A therapy machine carries its power adapter on its column, where staff can lift it out without tools. Design the holder.

- Adapter: 60 wide, 42 deep, 140 high, 420 g, standing upright.
- The mains plug enters from below, at the middle of the adapter's base; its inlet measures 24 x 16 mm. The low-voltage lead leaves at the top.
- The holder sits on one flat face of a painted steel column 65 mm wide and should not stand out beyond the column's sides.
- It may project up to 55 mm from that face.
- The adapter must not fall out when the machine is wheeled over a door sill.
- Indoor hospital use, wiped with disinfectant.
- 200 a year.

The adapter weighs 4 N, so stiffness in handling matters more than strength. One piece of 1.2 mm DC01, laser-cut and bent, is enough, and it can be welded to a steel column and painted with it.

The back, sides and two front lips form a channel 65 mm wide and 46 mm deep. Inside it measures 62.6 x 43.6 mm, which leaves the adapter 1.3 mm a side and 1.6 mm in depth. The lips leave an opening of 49 mm, so the 60 mm adapter can only leave upward.

The channel is 114 mm high. About 25 mm of the adapter stands above it to be gripped, and the lead is free.

The shelf is a 50 mm wide tongue bent forward from the back. It lies just below the side walls, clear of their bends. A 30 x 22 mm window in it lets the mains plug through.

The part in FreeCAD (millimetres):

```python
"""Adapter holder."""

import FreeCAD as App
import Part
from FreeCAD import Vector

POST = 65
HOLDER_H = 114
HOLDER_DEEP = 46
HOLDER_LIP = 8
HOLDER_T = 1.2
HOLDER_TAB = 42
HOLDER_TAB_W = 50
HOLDER_WINDOW = (30, 22)  # for the mains plug
ADAPTER_T = 42


def rounded_box(length, width, height, corner, r):
    """A box with its upright edges rounded to radius r."""
    box = Part.makeBox(length, width, height, corner)
    return box.makeFillet(r, [e for e in box.Edges if e.BoundBox.ZLength > height / 2])


def round_edge(box, y, z, r):
    """Round the edge along x that runs through y, z."""
    edges = [
        e for e in box.Edges
        if abs(e.CenterOfMass.y - y) < 1e-4 and abs(e.CenterOfMass.z - z) < 1e-4
    ]
    return box.makeFillet(r, edges)


t = HOLDER_T

# sleeve, bent at inner radius t and open between the lips
holder = rounded_box(POST, HOLDER_DEEP, HOLDER_H, Vector(-POST / 2, -HOLDER_DEEP, 0), 2 * t)
inside = rounded_box(
    POST - 2 * t, HOLDER_DEEP - 2 * t, HOLDER_H + 2, Vector(-POST / 2 + t, -HOLDER_DEEP + t, -1), t
)
lip = POST / 2 - HOLDER_LIP
opening = Part.makeBox(2 * lip, t + 2, HOLDER_H + 2, Vector(-lip, -HOLDER_DEEP - 1, -1))
holder = holder.cut(inside).cut(opening)

# shelf, bent forward from the foot of the back wall
shelf = Part.makeBox(HOLDER_TAB_W, HOLDER_TAB, 2 * t + 1, Vector(-HOLDER_TAB_W / 2, -HOLDER_TAB, -2 * t))
shelf = round_edge(shelf, 0, -2 * t, 2 * t)
above = Part.makeBox(
    HOLDER_TAB_W + 2, HOLDER_TAB + 1 - t, t + 2, Vector(-HOLDER_TAB_W / 2 - 1, -HOLDER_TAB - 1, -t)
)
above = round_edge(above, -t, -t, t)
shelf = shelf.cut(above)
holder = holder.fuse(shelf).removeSplitter()

window_l, window_w = HOLDER_WINDOW
window = rounded_box(
    window_l, window_w, 2 * t + 1,
    Vector(-window_l / 2, -t - ADAPTER_T / 2 - window_w / 2, -2 * t - 1), 3
)
holder = holder.cut(window)

result = holder.removeSplitter()
Part.show(result)
```
